- Tightens a toothed angle joint by hand on a cymbal stand.
- Datum: the outer face of a 16 mm steel washer, on which the nut bears. The washer lies on the flat back of a 56 mm drum.
- An M8 bolt stands 14.9 mm out of the washer when the joint is closed.
- Needed: at least 460 N of pull in the bolt, from 1 N m or less.
- The player backs it off two turns for every change of angle, so the thread must last.
- Used indoors, with knocks in transport.
- Two to a stand: 40,000 a year.

At 1 N m an M8 thread gives 1 / (0.2 x 0.008) = 625 N, enough for the joint. A 58 mm span brings that down to 17 N at the fingertips.

The grip is moulded in PA6-GF30. Nylon threads would wear with frequent use, so the hub has a tapered seat, 12 mm deep, for a heat-set brass M8 insert, with nearly 3 mm of plastic round it. Above the seat, a clear hole runs on to 33 mm, so the bolt's end never bottoms.

An 18 mm hub lifts the wings 9 mm off the washer, and fingers get behind them in front of the drum. The wing is 22 mm thick and arches up to 36 mm. It is cored from below to 2.5 mm walls, and moulds with a straight pull.

CAD program (FreeCAD, mm):

```python
"""Wing nut."""

import FreeCAD as App
import Part
from FreeCAD import Vector
from math import atan2, cos, pi, radians, sin, sqrt, tan

PLAY, PRESS = 0.4, 0.08  # PLAY sets the pockets off the hub and narrows the bore above the seat; PRESS makes the seat tighter than the insert, on the diameter
DRAFT = 1
BORE_DRAFT = 0.75
WING_DRAFT = 1.5
WALL, FLOOR = 2.5, 3  # of the mouldings
INSERT_D = 12
INSERT_L = 12
WING_NUT = (58, 22, 18, 9, 19, 36)


def slope(length, angle=BORE_DRAFT):
    return length * tan(radians(angle))


def oval_radii(span, thick):
    """The radii of the tips and of the sides."""
    tip = thick / 4
    side = tip + ((span / 2 - tip) ** 2 + (thick / 2 - tip) ** 2) / (thick - 2 * tip)
    return tip, side


def oval(span, thick):
    """Four tangent arcs, each as centre x, centre y, radius, start and end angle."""
    tip, side = oval_radii(span, thick)
    x, y = span / 2 - tip, side - thick / 2
    lean = atan2(y, x)
    return [
        (x, 0, tip, -lean, lean),
        (0, -y, side, lean, pi - lean),
        (-x, 0, tip, pi - lean, pi + lean),
        (0, y, side, pi + lean, 2 * pi - lean),
    ]


def pocket(span, thick, hub_d):
    """The oval less its wall, on the -x side of the hub, with rounded corners."""
    tip, side = oval_radii(span, thick)
    x, y = span / 2 - tip, side - thick / 2
    lean = atan2(y, x)
    hub, corner = hub_d / 2 + PLAY / 2, WALL / 2
    # centre of the corner, which touches both the hub's circle and the side
    cy = ((side - WALL - corner) ** 2 - (hub + corner) ** 2 - y**2) / (2 * y)
    cx = -sqrt((hub + corner) ** 2 - cy**2)
    up, turn = atan2(cy + y, cx), atan2(cy, -cx)
    return [
        (0, -y, side - WALL, up, pi - lean),
        (-x, 0, tip - WALL, pi - lean, pi + lean),
        (0, y, side - WALL, pi + lean, 2 * pi - up),
        (cx, -cy, corner, 2 * pi - up, 2 * pi + turn),
        (0, 0, hub, pi + turn, pi - turn),
        (cx, cy, corner, -turn, up),
    ]


def outline(plan, z, inset=0):
    """The closed wire of a plan's arcs at a height, moved inward by the inset."""
    edges = []
    for x, y, radius, start, end in plan:
        r = radius - inset if end > start else radius + inset
        first, middle, last = [
            Vector(x + r * cos(a), y + r * sin(a), z)
            for a in (start, (start + end) / 2, end)
        ]
        edges.append(Part.Arc(first, middle, last).toShape())
    return Part.Wire(edges)


def arched(plan, neck, crown, radius):
    """A plan drawn up from the neck with draft, and topped by an arch."""
    top = crown + 1
    body = Part.makeLoft(
        [outline(plan, neck), outline(plan, top, slope(top - neck, WING_DRAFT))],
        True,
        True,
    )
    # turned about x, so that the seam stays clear of the crown
    arch = Part.makeCylinder(radius, 2 * radius, Vector(0, 0, -radius))
    arch = arch.rotated(Vector(0, 0, 0), Vector(1, 0, 0), 90)
    return body.common(arch.translated(Vector(0, 0, crown - radius)))


def grip(span, thick, hub_d, neck, tips, crown):
    """An arched wing on a round hub, cored out from below."""
    radius = (span**2 / 4 + (crown - tips) ** 2) / (2 * (crown - tips))
    core = arched(pocket(span, thick, hub_d), neck, crown - WALL, radius - WALL)
    hub = Part.makeCone(hub_d / 2 - slope(neck, DRAFT), hub_d / 2, neck)
    wing = arched(oval(span, thick), neck, crown, radius)
    rim = [
        edge
        for face in wing.Faces
        if isinstance(face.Surface, Part.Cylinder)
        for edge in face.Edges
    ]
    wing = wing.makeFillet(WALL, rim)
    wing = wing.cut(core).cut(core.rotated(Vector(0, 0, 0), Vector(0, 0, 1), 180))
    return wing.fuse(hub).removeSplitter()


sizes = WING_NUT

socket = Part.makeCone((INSERT_D - PRESS) / 2 + slope(INSERT_L), (INSERT_D - PRESS) / 2, INSERT_L)
bore_l = sizes[-1] - FLOOR - INSERT_L
bore = Part.makeCone(
    INSERT_D / 2 - PLAY,
    INSERT_D / 2 - PLAY - slope(bore_l),
    bore_l,
    Vector(0, 0, INSERT_L),
)

result = grip(*sizes).cut(socket).cut(bore)
Part.show(result)
```
